The rear doors of a vending machine hang on lift-off hinges with 20 mm pins. A locked door could be lifted off from outside. Each door needs a stop inside that prevents this, but lets a dealer lift the open door away.

- Datum: the inside face of the shut door's 1.5 mm steel sheet, and the top edge of the cabinet's opening.
- The cabinet's rear panel lies between 18.5 and 20 mm in from the door's sheet.
- The door must still swing freely and may sag or sit high by 1 mm.
- Load: 150 N upward, by hand.
- Door and stop are painted together. Indoors.
- Two doors a machine, 400 stops a year.

The stop only has to reach through the opening and lie under its top edge. When the door is open it meets nothing, so the door lifts off.

I make it as an angle of 2 mm DC01, laser-cut and bent, with a 20 mm foot welded to the door before painting. The leg reaches 30 mm in, 10 beyond the panel, so it can't slip past the edge.

Set 2 mm below the edge, it clears a door that sits 1 mm high and stops the lift long before the 20 mm pins come free.

The leg stands on edge, 28 mm high, where it is stiffest. 150 N at 19 mm from the door gives 2.9 N m, or 11 MPa. The same piece serves both doors, since it needs no hand.

CAD program (FreeCAD, mm):

```python
"""Door dog. y = 0 is the inside face of the door's sheet, and -y leads into the cabinet; z = 0 is the dog's top, 2 below the opening's top edge."""

import math

import FreeCAD as App
import Part
from FreeCAD import Vector

PLATE = 2
REAR_DOOR = (610, 490, 20)  # width, height, depth

LENGTH = 20
HEIGHT = 28
reach = REAR_DOOR[2] + 10
inner = PLATE  # the bend's inside radius
outer = inner + PLATE


def bend(radius, degrees):
    """A point on the bend, at that radius and angle about its centre."""
    a = math.radians(degrees)
    return Vector(outer + radius * math.cos(a), -outer + radius * math.sin(a), -HEIGHT)


# The section of bent sheet
a = Vector(LENGTH, 0, -HEIGHT)
b = Vector(0, -reach, -HEIGHT)
c = Vector(PLATE, -reach, -HEIGHT)
d = Vector(LENGTH, -PLATE, -HEIGHT)
section = Part.Wire([
    Part.LineSegment(a, bend(outer, 90)).toShape(),
    Part.Arc(bend(outer, 90), bend(outer, 135), bend(outer, 180)).toShape(),
    Part.LineSegment(bend(outer, 180), b).toShape(),
    Part.LineSegment(b, c).toShape(),
    Part.LineSegment(c, bend(inner, 180)).toShape(),
    Part.Arc(bend(inner, 180), bend(inner, 135), bend(inner, 90)).toShape(),
    Part.LineSegment(bend(inner, 90), d).toShape(),
    Part.LineSegment(d, a).toShape(),
])

dog = Part.Face(section).extrude(Vector(0, 0, HEIGHT))

result = dog
Part.show(result)
```
